At the inner end of each folding quadcopter arm, a fitting joins the arm's tube to a vertical pivot between two plates. Measured from the pivot, midway between the plates: their inner faces lie at z = ±10; the pivot is a 6 mm sleeve, with a 0.5 mm steel washer at each plate; an M3 lock screw comes down at x = 17 and its tip reaches z = 4. The tube, 16 mm outside and 14 mm inside, starts at x = 22 and has a level cross hole for an M2.5 bolt at x = 29. The plates end short of x = 30. Two 2 mm leads and one of 1.2 mm must pass the pivot, in a 5 mm sleeve, and enter the tube. The rotor, 203 mm out, lifts 9.6 N and may take a 10 N sideways knock. The yearly need is 400.

Wire ways, a captive nut and a slit clamp in one small piece suit powder-printed PA12, with no tooling for 400 a year.

The pivot end is a fork, open 9 mm high, so the leads pass beside a 9 mm post round the pivot. The post is 18.7 mm tall, which leaves 0.3 mm of play with both washers. At x = 17 a 12 mm pad rises to the upper plate, so the lock screw clamps there. Its lock nut goes in through the fork into a pocket 5.6 mm across flats. A knock puts 119 N on the screw, or 22 MPa on the 1.8 mm roof over the nut if that takes it alone.

The tube enters 19 mm into a 16.3 mm bore, which a slit and an M2.5 pinch screw close. A 4.4 mm web reaches inside the tube, so the cross bolt clamps solid material and doesn't crush it. Leads run over and under the web.

The part in CadQuery (millimetres):

```python
"""Arm root."""

import math

import cadquery as cq

GAP = 20  # between the plates
M25_CLEAR = 2.7
M3_CLEAR = 3.4
SOCKET_PLAY = 0.3  # of a tube or pin in a printed socket
PINCH_SLIT = 1.8
WEB_T = 4.4
NUT_POCKET = 5.6  # across flats, for an ISO 10511 M3 nut
LOCK_X = 17
LOCK_PAD_D = 12
LOCK_NUT_Z = 8.2
SLEEVE_D, WASHER_T = 6, 0.5
ROOT_HEAD_Z = GAP / 2 - WASHER_T - SOCKET_PLAY
TUBE_D, TUBE_WALL = 16, 1
TUBE_START = 22
ROOT_D, ROOT_END, ROOT_BOLT_X = 20, 41, 29
ROOT_PINCH = (37, 13.3)  # x, z
ROOT_EAR_W, ROOT_POST_D = 8, 9
SIDES = (1, -1)


def boss(d, a, b):
    """A cylinder from point a to point b."""
    way = cq.Vector(b) - cq.Vector(a)
    return cq.Solid.makeCylinder(d / 2, way.Length, cq.Vector(a), way)


def bore(d, a, b, lead=0.0):
    """A hole from its mouth a to b, with a lead-in chamfer."""
    hole = boss(d, a, b)
    if lead:
        way = cq.Vector(b) - cq.Vector(a)
        hole = hole.fuse(cq.Solid.makeCone(d / 2 + lead, d / 2, lead, cq.Vector(a), way))
    return hole


def block(xs, ys, zs):
    """A box between two values on each axis."""
    size = [abs(v[1] - v[0]) for v in (xs, ys, zs)]
    middle = tuple(sum(v) / 2 for v in (xs, ys, zs))
    return cq.Workplane("XY").box(*size).translate(middle)


def tube_web(x, length):
    """A web that reaches into a tube's end, so that a cross bolt along y clamps solid material."""
    return (
        cq.Workplane("YZ", origin=(x, 0, 0))
        .circle(TUBE_D / 2 - TUBE_WALL - SOCKET_PLAY / 2)
        .extrude(length)
        .intersect(block((x - 1, x + length + 1), (-TUBE_D / 2, TUBE_D / 2), (-WEB_T / 2, WEB_T / 2)))
    )


def nut_pocket(x, bottom, top):
    """Holds an M3 lock nut whose face bears on the top; its flats face x."""
    return (
        cq.Workplane("XY", origin=(x, 0, bottom))
        .transformed(rotate=(0, 0, 30))
        .polygon(6, NUT_POCKET / math.cos(math.radians(30)))
        .extrude(top - bottom)
    )


def make_arm_root():
    half, fork_end, (pinch_x, pinch_z) = GAP / 2 - WASHER_T, TUBE_START - 2, ROOT_PINCH
    root = cq.Workplane(obj=boss(ROOT_D, (fork_end, 0, 0), (ROOT_END, 0, 0)))
    for s in SIDES:  # flats that pass between the plates
        root = root.cut(block((0, pinch_x - 4), (-ROOT_D, ROOT_D), (s * half, s * GAP)))
    fork = (
        cq.Workplane("XY", origin=(0, 0, -half))
        .moveTo(0, -7)
        .lineTo(fork_end + 4, -8.5)
        .lineTo(fork_end + 4, 8.5)
        .lineTo(0, 7)
        .threePointArc((-7, 0), (0, -7))
        .close()
        .extrude(2 * half)
    )
    ears = (
        block(
            (2 * pinch_x - ROOT_END, ROOT_END),
            (-ROOT_EAR_W / 2, ROOT_EAR_W / 2),
            (pinch_z - 8, pinch_z + 4),
        )
        .edges("|Y")
        .fillet(3.5)
    )
    root = (
        root.union(fork)
        .cut(block((-8, fork_end), (-ROOT_D, ROOT_D), (-4.5, 4.5)))  # the wires' way in
        .union(boss(ROOT_POST_D, (0, 0, -half), (0, 0, half)))
        .cut(block((-8, 7), (-ROOT_D, ROOT_D), (ROOT_HEAD_Z, GAP)))  # seat of the upper washer
        .union(boss(LOCK_PAD_D, (LOCK_X, 0, LOCK_NUT_Z - 1), (LOCK_X, 0, GAP / 2)))  # clamping pad
        .union(ears)  # pinch ears
        .cut(bore(SLEEVE_D + SOCKET_PLAY, (0, 0, -half), (0, 0, ROOT_HEAD_Z), 0.4))
        .cut(bore(TUBE_D + SOCKET_PLAY, (ROOT_END, 0, 0), (TUBE_START, 0, 0), 0.5))
        .cut(bore(TUBE_D - 3, (fork_end - 0.5, 0, 0), (TUBE_START, 0, 0)))  # opens into the nut's pocket
        .cut(bore(M3_CLEAR, (LOCK_X, 0, GAP / 2), (LOCK_X, 0, 0)))
        .cut(nut_pocket(LOCK_X, WEB_T / 2, LOCK_NUT_Z))
        .cut(block((ROOT_BOLT_X - 3, ROOT_END), (-PINCH_SLIT / 2, PINCH_SLIT / 2), (0, GAP)))
        .union(tube_web(fork_end, ROOT_BOLT_X + 4 - fork_end))  # the wires pass over and under it
        .cut(bore(M25_CLEAR, (pinch_x, -ROOT_D, pinch_z), (pinch_x, ROOT_D, pinch_z)))
        .cut(bore(M25_CLEAR, (ROOT_BOLT_X, -ROOT_D, 0), (ROOT_BOLT_X, ROOT_D, 0)))
    )
    for s in SIDES:  # spot faces
        root = root.cut(bore(6.2, (ROOT_BOLT_X, s * ROOT_D, 0), (ROOT_BOLT_X, s * (ROOT_D / 2 - 0.5), 0)))
    return root


result = make_arm_root()
```
